- Half of a collar that closes the gap between a conveyor's fixed chain guard and the case of its drive, which moves up and down. Two equal halves face each other.
- Datum: the guard's flat underside, from which the collar hangs. At one end about the last 13 mm of the collar lie under the conveyor's side rail. The rail's flange is level with the guard, but its rounded bend leaves a groove between them, 8 mm wide and up to 3 mm deep.
- The case's rim is 3.5 mm below it as first set. The case then moves up to 13 mm down, or 3 mm up.
- The case's opening is 150.7 mm wide and 124 mm long. A flat plate closes one end of it, and there the case's side walls curve outward at 8 mm radius to meet the plate.
- The drive chain passes through a window of 36 × 120 mm in the guard, inside the collar.
- No opening may exceed 6 mm at any position of the case, and the collar must not rub on it.
- It carries no load but its own weight. The air is dry and dusty.
- 400 halves a year.

At its lowest the case's rim is 3.5 + 13 = 16.5 mm below the guard. The skirt hangs 20 mm, so it still reaches 3.5 mm into the case and no direct gap opens.

Each half is a U, 146.7 mm across with legs of 60 mm. Two of them make a collar of 146.7 × 120 mm, which leaves 2 mm to the case on every side. At the two corners by the end plate, where collar and case curve away from each other, the opening is wider and would pass a ball of 5.3 mm. That is still under the 6 mm limit, and so is the groove over the collar at the side rail, which is at most 3 mm deep. The 2 mm is enough for the case to slide without touching, as long as the collar is welded on its inside: with the case 3 mm up, its rim is only 3.5 - 3 = 0.5 mm below the guard and would strike a fillet on the outside. The chain's window lies inside with about 10 mm to spare at each end.

Making the collar in equal halves means one part with two simple bends, instead of a closed ring with four that is awkward to get off the press brake.

It is a strip of 3 mm S235, laser cut, folded, welded under the guard from inside the collar and powder coated with the frame.

CAD program (CadQuery, mm):

```python
"""Case skirt. Half of the collar that hangs from the lower guard into the drive case, and keeps it closed as the drive is jacked down."""

import cadquery as cq

IN = 25.4
FORM_T = 4
GUARD_T = 3
PLATE_T = 12
BRACKET_IN = 686
PLATE_IN = BRACKET_IN + PLATE_T
BOXED_IN = 519
BOXED_W = 6.25 * IN
ROOF_W = 55
SKIRT_H, SKIRT_GAP = 20, 2
SKIRT_FROM, SKIRT_TO = BOXED_IN + SKIRT_GAP, PLATE_IN - ROOF_W - SKIRT_GAP
FROM_LEFT = (False, True)


def channel(depth, flange, t, height):
    """A formed channel: its back on the y axis, its toes toward +x."""
    inside = (
        cq.Workplane("XY", origin=(t, 0, 0))
        .rect(flange, depth - 2 * t, centered=FROM_LEFT)
        .extrude(height)
        .edges("|Z and <X")
        .fillet(t)
    )
    return (
        cq.Workplane("XY")
        .rect(flange, depth, centered=FROM_LEFT)
        .extrude(height)
        .edges("|Z and <X")
        .fillet(2 * t)
        .cut(inside)
    )


result = channel(BOXED_W - 2 * (FORM_T + SKIRT_GAP), (SKIRT_TO - SKIRT_FROM) / 2, GUARD_T, -SKIRT_H)
```
